Worm wheel for the base joint of a robot finger: it swings the link through 140° and holds it when the motor is off. Greased; 180 a year.

Sideways distances count from the link's mid-plane, radii from the joint's axis. The link's flank is at 3.8 mm, with six M1.6 threads on a radius of 7.2, evenly spaced. The joint's pin is 4.995 across. A bush flange, 10 across, faces the wheel at 6.85 and guides it sideways. The housing's wall is at 7.35 and its cavity has a radius of 13.5.

The case-hardened steel worm lies 16.25 from the joint's axis, at 5.4 sideways: single start, right-handed, module 0.5, pitch diameter 7.5. Its thread is 0.2 thinner than standard, to give the wheel thicker teeth. The reduction is 50:1. A stall gives 2.7 N m.

The stall puts 2.7 N m / 12.5 mm = 216 N on the teeth, so they decide the design. Phosphor bronze slides well on hardened steel. The teeth take up the 0.2 mm that the worm gives away, and a 4 mm throat wraps them round it. I estimate 130 MPa with two teeth sharing, against 165 allowed; that needs a test. The gaps are gashed at the lead angle, and a hob of the worm's size is then sunk in.

The wheel is 3.2 mm wide, from the link's flank at 3.8 to 7.0, which puts the worm in its middle plane.

Six M1.6 cap screws stand on a 1.6 mm web inside a 21 mm recess, level with the rim. Their heads clear the bush's flange by 0.7 mm. The hub ends at 6.8 and runs against that flange with 0.05 mm of float.

Teeth go all the way round, so at assembly the wheel is simply turned until its holes meet the threads.

The part in CadQuery (millimetres):

```python
"""Base wheel. Slides onto the joint's pin, and is turned there until its six screws find the link's threads.

Here z = 0 is the face on the link's flank, 3.8 from the link's mid-plane, and z points away from the link.
"""

import math
import cadquery as cq

WHEEL_ROOM_Y = 7.35
BUSH_FLANGE_T = 0.5
BUSH_FLOAT = 0.05
WHEEL_TEETH = 50
WORM_MODULE, WORM_PITCH_D, WORM_BACKLASH = 0.5, 7.5, 0.08
TOOTH_GAIN = 0.2  # the bronze teeth are this much thicker than standard, and the steel thread this much thinner
BASE_WORM_Y = 5.4
WHEEL_WIDTH, WHEEL_D, WHEEL_HUB_D, WHEEL_RIM_D, WHEEL_SCREW_R, THROAT_R = 3.2, 26.2, 6.8, 21, 7.2, 4
PIN_D = 4.995
CAP_HEAD = {1.6: (3, 1.6, 1.5), 2: (3.8, 2, 1.5), 2.5: (4.5, 2.5, 2), 3: (5.5, 3, 2.5)}
BEARING_SLIDE = 0.005


def polar(radius, angle):
    return radius * math.cos(math.radians(angle)), radius * math.sin(math.radians(angle))


LEAD_ANGLE = math.degrees(math.atan(WORM_MODULE / WORM_PITCH_D))
WHEEL_R = WORM_MODULE * WHEEL_TEETH / 2
WHEEL_TWIST = math.degrees(math.tan(math.radians(LEAD_ANGLE)) / WHEEL_R)  # degrees a millimetre


def tip_diameter(module, teeth, shift=0):
    return module * (teeth + 2 + 2 * shift)


def toothed(z, turn, module, teeth, backlash, shift=0, deeper=0):
    """The wire of involute teeth, 20 degrees, at a level, the first turned this far from the x axis."""
    pitch_r, pressure = module * teeth / 2, math.radians(20)
    base_r, tip_r = pitch_r * math.cos(pressure), tip_diameter(module, teeth, shift) / 2
    radii = (tip_r - 2.25 * module - deeper, tip_r - 1.1 * module - deeper / 2, tip_r)
    thickness = module * (math.pi / 2 + 2 * shift * math.tan(pressure)) - backlash
    rolls = [math.acos(min(1, base_r / r)) for r in radii]
    halves = [math.degrees(thickness / 2 / pitch_r + math.tan(pressure) - pressure - math.tan(a) + a) for a in rolls]
    line = cq.Workplane("XY", origin=(0, 0, z)).moveTo(*polar(radii[0], turn - halves[0]))
    for k in range(teeth):
        middle = turn + 360 * k / teeth
        up, down = ([polar(r, middle + way * h) for r, h in zip(radii, halves)] for way in (-1, 1))
        root_end = polar(radii[0], turn + 360 * (k + 1) / teeth - halves[0])
        line = line.threePointArc(up[1], up[2]).lineTo(*down[2]).threePointArc(down[1], down[0]).lineTo(*root_end)
    return line.close().val()


def throat(off_middle):
    """How much further out a worm wheel's teeth stand, this far from its middle."""
    return THROAT_R - math.sqrt(THROAT_R**2 - off_middle**2)


BASE_WHEEL_Y = BASE_WORM_Y - WHEEL_WIDTH / 2
BUSH_FACE = WHEEL_ROOM_Y - BUSH_FLANGE_T
BASE_LAND = BUSH_FACE - BUSH_FLOAT - BASE_WHEEL_Y
WHEEL_WEB = WHEEL_WIDTH - CAP_HEAD[1.6][1]


def wheel_bore(d, land, lead=0.15):
    """Its outer chamfer is cut deep, and 0.15 of it is left when the hub is lowered to its land."""
    r = d / 2
    return (
        cq.Workplane("XZ")
        .polyline([(0, 0), (r + lead, 0), (r, lead), (r, land - lead), (r + lead + WHEEL_WIDTH - land, WHEEL_WIDTH), (0, WHEEL_WIDTH)])
        .close()
        .revolve(360, (0, 0, 0), (0, 1, 0))
    )


def wheel_recess(web, land):
    face = cq.Workplane("XY", origin=(0, 0, land)).circle(WHEEL_RIM_D / 2).extrude(WHEEL_WIDTH - land)
    ring = cq.Workplane("XY", origin=(0, 0, web)).circle(WHEEL_RIM_D / 2).circle(WHEEL_HUB_D / 2).extrude(land - web)
    return face, ring


# the tips and flanks wrap round the worm
sections = []
for z in (0, WHEEL_WIDTH / 2, WHEEL_WIDTH):
    rise = throat(z - WHEEL_WIDTH / 2)
    sections.append(toothed(z, z * WHEEL_TWIST, WORM_MODULE, WHEEL_TEETH, WORM_BACKLASH - TOOTH_GAIN, rise / WORM_MODULE, rise))

blank = (
    cq.Workplane("XY", origin=(0, 0, -1))
    .circle(WHEEL_D / 2)
    .extrude(WHEEL_WIDTH + 2)
    .rotate((0, 0, 0), (0, 0, 1), 180 / WHEEL_TEETH)
)
face, ring = wheel_recess(WHEEL_WEB, BASE_LAND)
screw_holes = cq.Workplane("XY").polarArray(WHEEL_SCREW_R, 30, 360, 6).circle(1.8 / 2).extrude(WHEEL_WEB)

wheel = (
    cq.Workplane(obj=cq.Solid.makeLoft(sections))
    .intersect(blank)
    .cut(wheel_bore(PIN_D + BEARING_SLIDE, BASE_LAND))
    .cut(face)
    .cut(ring)
    .cut(screw_holes)
)

result = wheel
```
